Design the frame of a spot welding gun. Zero is the electrode axis at the actuator's foot; sizes are given as back / down, in mm.

- Actuator: foot 122 square, spigot 56, four M8 on a 100 square, 36 mm rod downward.
- Two mounting plates, 124 apart, hold the flanks: 10 mm pins at 101/19 and 155/19, M12 bolts at 95 and 161 back, −18 and 63 down.
- Transformer: 100 wide, from 173 back, −187 to 90 down, M12 threads in both sides at 196/−59 and 196/71; the bolts pass the frame in insulating bushes, 16 across. Its rectifier hangs below, 88 wide, from 224 back, down to 233. On this the conductor's terminal, 56 wide, reaches forward to 204 back, 205 to 257 down.
- Lower arm: 40 thick, M12 bolts at 196/349, 196/443 and 154/447.

Transformer and arm are live; allow 2 mm of insulation on each side. A flexible conductor, 56 wide, arches between transformer and moving electrode, up to 98 down. The moving electrode's holder reaches 74 back, 193 to 320 down; the conductor's end, screwed to its rear, reaches 106 back with its screws, 192 to 244 down. Both travel 62 down from there. Keep 110 mm clear behind the axis from 400 to 500 down. The electrodes push apart with 4 kN, 6 at peak. Water and spatter; 300 a year.

The force runs from the actuator's foot down to the arm, so the frame is a C, and it must be hollow for transformer and conductor. That shape suits a sand casting. Aluminium A356 keeps the weight off the robot's wrist, and the casting needs only one core.

The transformer's bay is milled to 104 mm and the arm's slot to 44, which leaves the 2 mm for insulation. In front of the transformer the bay ends at 171 back, which leaves 2 mm there too; at 172 only 1 mm would be left, bare to water and spatter. The insulation's designer is asked for a third sheet, glued to this face: 2 mm thick with its glue, 103 wide, from −40 to 92 down, so that the conductor passes under it. 4 mm of wall remain beside the mounting bolts' threads. The slot makes a fork with legs 16 mm thick and 90 mm deep. Where it begins, 4 kN on a lever of 177 mm gives 708 N m: 16 MPa of bending and 1.4 of tension, or 27 MPa together at the 6 kN peak.

The front edge stays 132 mm behind the electrode axis beside the weld. The mounting bolts engage 26 mm of thread, 2.2 diameters, since aluminium threads are weak. A collar cast round the rod shields it from spatter.

The model, in build123d:

```python
"""Gun body. x runs forward and z up; the brief's zero, the electrode axis at the actuator's foot, is at x = 128, z = -455."""

from collections import namedtuple
from functools import cache
from math import radians, tan
from build123d import *

O = (0, 0)
DRAFT = 1.5
STOCK = 3
LEAD_IN = 0.8
DRILL_POINT = 140
PITCH = {3: 0.5, 4: 0.7, 5: 0.8, 6: 1, 8: 1.25, 10: 1.5, 12: 1.75, 16: 2, 20: 2.5}
CLEAR = {3: 3.4, 4: 4.5, 5: 5.5, 6: 6.6, 8: 9, 10: 11, 12: 13.5, 16: 17.5, 20: 22}  # ISO 273
DOWEL = {4: 12, 10: 24, 12: 32}


def grid(us, vs):
    return tuple((u, v) for u in us for v in vs)


def about(at, places):
    return tuple((at[0] + u, at[1] + v) for u, v in places)


GUN_X = 128
BODY_HALF = 62
BODY_TOP = -455
GUIDE_END = -592
ROD_D = 36
GUN_AT = (GUN_X, 0)
HANGER_BOLTS = grid((-33, 33), (-437, -518))
HANGER_PINS = grid((-27, 27), (-474,))
ACTUATOR_SCREWS = grid((-50, 50), (-50, 50))
TRANSFORMER, TRANSFORMER_BOLTS, INSULATOR_T = (-152, -45, 50, -545, -268), grid((-68,), (-396, -526)), 2
ARM_BOLTS = ((-68, -804), (-68, -898), (-26, -902))
ARM_HALF = 20
ARM_TOP = -776
FORK_HALF = 36
BUSH_D = 16
WAYS = {"+X": (1, 0, 0), "-X": (-1, 0, 0), "+Y": (0, 1, 0), "-Y": (0, -1, 0), "+Z": (0, 0, 1), "-Z": (0, 0, -1)}
CUT, KEEP = Mode.SUBTRACT, Mode.INTERSECT
Flat = namedtuple("Flat", "way level places size band stock", defaults=(0, 9))  # an open face; band: the width that has stock, if not all
Pocket = namedtuple("Pocket", "way level places size depth band fit", defaults=(0, False))  # size: a diameter, or width, height and corner radius
Holes = namedtuple("Holes", "way level places d depth thread thread_depth ream", defaults=(0, 0, False))
Sink = namedtuple("Sink", "way level places d height")  # a counterbore or spot face, down to its level
LeadIn = namedtuple("LeadIn", "way level places d")  # the chamfer at the far end of a through bore
Slit = namedtuple("Slit", "way level width start end d")  # the track of a saw or side cutter


def sign(way):
    return 1 if way[0] == "+" else -1


def point(way, level, at=O):
    return Vector({"X": (level, *at), "Y": (at[0], level, at[1]), "Z": (*at, level)}[way[1]])


def plane(way, level=0, at=O):
    return Plane(point(way, level, at), (0, 1, 0) if way[1] == "X" else (1, 0, 0), WAYS[way])


def tapped(way, level, places, m, depth, through=False):
    depth += 2 * PITCH[m] * through
    return Holes(way, level, places, m - PITCH[m], depth + 2 * PITCH[m], m, depth)


def reamed(way, level, places, d, depth=0):
    """Holes for dowels; without a depth, for half of one."""
    return Holes(way, level, places, d, depth or DOWEL[d] / 2 + 1, ream=True)


def outline(*corners):
    """A polygon; a third number rounds that corner."""
    with BuildSketch() as sketch:
        with BuildLine():
            Polyline([c[:2] for c in corners], close=True)
        make_face()
        for u, v, r in (c for c in corners if len(c) > 2):
            fillet(sketch.vertices().sort_by_distance((u, v, 0))[0], r)
    return sketch.face()


def pad(size, at=O):
    """A circle, a slot or a rectangle with round corners."""
    w, h, r = (*size, 0)[:3] if isinstance(size, tuple) else (size, size, size / 2)
    with BuildSketch() as sketch:
        with Locations(at):
            if w == h == 2 * r:
                Circle(r)
            elif min(w, h) == 2 * r:
                SlotOverall(max(w, h), 2 * r, rotation=90 * (h > w))
            elif r:
                RectangleRounded(w, h, r)
            else:
                Rectangle(w, h)
    return sketch.face()


def prism(way, start, end, sketch, draft=0):
    """A sketch drawn out along the way, from one level to another."""
    sketch = sketch.mirror(Plane.XZ) if way in ("-X", "+Y", "-Z") else sketch
    sketch = sketch if sketch.normal_at().Z > 0 else -sketch
    with BuildPart() as part:
        extrude(sketch, abs(end - start), taper=draft)
        if draft and part.solid().center().Z < 0:
            mirror(about=Plane.XY, mode=Mode.REPLACE)
    return plane(way, start) * part.solid()


def drafted(axis, low, parting, high, sketch, draft=DRAFT, edge=0):
    """A sketch drawn out both ways from a mould's parting, with its far edges rounded."""
    with BuildPart() as part:
        add([prism("+" + axis, parting, high, sketch, draft), prism("-" + axis, parting, low, sketch, draft)])
        if edge:
            ends = part.faces().sort_by({"X": Axis.X, "Y": Axis.Y, "Z": Axis.Z}[axis])
            fillet(ends[0].edges() + ends[-1].edges(), edge)
    return part.solid()


def turned(axis, *profile, at=O):
    """A profile of (radius, level) revolved about an axis."""
    with BuildPart() as part:
        revolve(Plane.XZ * outline(*profile), Axis.Z)
    return plane("+" + axis, 0, at) * part.solid()


def rod(axis, d, start, end, at=O, bore=0):
    body = Solid.make_cylinder(d / 2, abs(end - start), plane("+" + axis, min(start, end), at))
    return body - rod(axis, bore, start, end, at) if bore else body


def slab(x0, x1, y0, y1, z0, z1):
    return Solid.make_box(abs(x1 - x0), abs(y1 - y0), abs(z1 - z0), Plane((min(x0, x1), min(y0, y1), min(z0, z1))))


def cutter(cut):
    """What a machined feature takes away at one place: z is 0 at its level and points out of the metal."""
    if isinstance(cut, Flat):
        return prism("+Z", 0, cut.stock, pad(cut.size))
    if isinstance(cut, Sink):
        return rod("Z", cut.d, 0, cut.height)
    if isinstance(cut, LeadIn):
        return turned("Z", (0, -2 * LEAD_IN), (cut.d / 2 - LEAD_IN, -2 * LEAD_IN), (cut.d / 2 + LEAD_IN, 0), (0, 0))
    if isinstance(cut, Pocket) and cut.fit:
        r = cut.size / 2
        return turned("Z", (0, -cut.depth), (r, -cut.depth), (r, -LEAD_IN), (r + LEAD_IN, 0), (0, 0))
    if isinstance(cut, Pocket):
        return prism("+Z", -cut.depth, 0, pad(cut.size))
    r = cut.d / 2
    mouth = [(r, -cut.thread_depth), (cut.thread / 2, -cut.thread_depth), (cut.thread / 2, 0)] if cut.thread else [(r, 0)]
    return turned("Z", (0, -cut.depth - r / tan(radians(DRILL_POINT / 2))), (r, -cut.depth), *mouth, (0, 0))


def machine(cuts):
    """Takes the machined features out of the piece that is being built."""
    tools = []
    for cut in cuts:
        if isinstance(cut, Slit):
            (u0, v0), (u1, v1) = cut.start, cut.end
            track = pad((abs(u1 - u0) + cut.d, abs(v1 - v0) + cut.d, cut.d / 2), ((u0 + u1) / 2, (v0 + v1) / 2))
            tools.append(prism(cut.way, cut.level, cut.level + sign(cut.way) * cut.width, track))
        else:
            tool = cutter(cut)
            tools += [plane(cut.way, cut.level, at) * tool for at in cut.places]
    add(tools, mode=CUT)


GUN_EAR, GUN_TOE = -378, -926


@cache
def gun_body_skin():
    side = outline((100, -590), (22, -655, 70), (4, -715, 60), (2, -778), (-4, -790), (-5, GUN_TOE, 20), (-94, GUN_TOE + 4, 20), (-94, -770, 30), (-86, -690, 60),
                   (-86, GUN_EAR + 5), (-52, GUN_EAR + 5), (-46, -418, 10), (52, -418, 10), (58, BODY_TOP + 5), (100, BODY_TOP + 5))
    half = [(BODY_HALF + STOCK, -360), (BODY_HALF + STOCK, -545), (BODY_HALF - 3, -552), (BODY_HALF - 4, -690, 200), (48, -775, 8), (FORK_HALF + 2, -788, 6), (FORK_HALF + 2, -940)]
    with BuildPart() as part:
        add(drafted("Y", -70, 0, 70, side))
        add(prism("+X", -120, 120, outline(*half, *((-c[0], *c[1:]) for c in reversed(half)))), mode=KEEP)
        add([prism("+Z", -700, -400, outline((54, k * 70), (104, k * 30), (104, k * 70))) for k in (-1, 1)], mode=CUT)
        add([prism("+X", -50, 60, outline((k * 56, -416), (k * 68, -416), (k * 68, -430))) for k in (-1, 1)], mode=CUT)  # leads in between the hangers
        add(drafted("Y", -BODY_HALF, 0, BODY_HALF, outline((64, BODY_TOP + 5), (194, BODY_TOP + 5), (194, -480, 6), (160, -506, 6), (64, -506))))  # seat of the actuator
        add([prism("+Z", -520, -440, outline((200, k * 46), (176, k * 70), (200, k * 70))) for k in (-1, 1)], mode=CUT)
        add(drafted("Y", -36, 0, 36, outline((88, -470), (164, -470), (164, GUIDE_END, 10), (88, GUIDE_END, 10)), edge=8))  # guard of the rod
    return part.solid()


@cache
def gun_body_room():
    """Cored: the transformer's bay, the shunt's tunnel and the slot for the arm"""
    with BuildPart() as part:
        add(prism("+Y", -34, 34, outline((-130, -340), (60, -340), (60, BODY_TOP - 1), (54, BODY_TOP - 3), (54, -590, 20), (100, -612), (100, -735), (-130, -735))))
        add(slab(-130, -46, -49, 49, -565, -340))
        add(slab(-130, 40, -19, 19, -960, ARM_TOP + 2))
        add(slab(-130, -105, -19, 19, ARM_TOP, -730))
    return part.solid()


GUN_BODY_CUTS = [
    *(cut for way in ("+Y", "-Y") for cut in (
        Flat(way, sign(way) * BODY_HALF, [(-12, -462)], (156, 190)),
        reamed(way, sign(way) * BODY_HALF, HANGER_PINS, 10, 14),
        tapped(way, sign(way) * BODY_HALF, HANGER_BOLTS, 12, 28, True),
        Holes(way, sign(way) * BODY_HALF, TRANSFORMER_BOLTS, BUSH_D, 15),
        Sink(way, sign(way) * FORK_HALF, ARM_BOLTS, 26, 4),
        Holes(way, sign(way) * FORK_HALF, ARM_BOLTS, CLEAR[12], 18))),
    Pocket("-X", -87, [(0, -460)], (2 * (TRANSFORMER[2] + INSULATOR_T), 206, 10), TRANSFORMER[1] + INSULATOR_T + 87, 7),  # room for insulation at the sides and in front
    Pocket("-X", -95, [(0, -860)], (2 * (ARM_HALF + INSULATOR_T), 180, 10), 98, 7),
    Pocket("+Z", BODY_TOP + 6, [GUN_AT], (140, 140, 10), 6),
    Pocket("+Z", BODY_TOP + 6, [(GUN_X + 76, 0)], (22, 100, 10), 36),
    Pocket("+Z", BODY_TOP, [GUN_AT], 56, 8, 0, True),
    Sink("+Z", GUIDE_END - 12, [GUN_AT], ROD_D + 4, BODY_TOP - GUIDE_END + 4),
    tapped("+Z", BODY_TOP, about(GUN_AT, ACTUATOR_SCREWS), 8, 17),
    Flat("+Z", GUN_EAR, [(-70, 0)], (44, 140)),
]

with BuildPart() as part:
    add(gun_body_skin())
    add(gun_body_room(), mode=CUT)
    machine(GUN_BODY_CUTS)

result = part.part
```
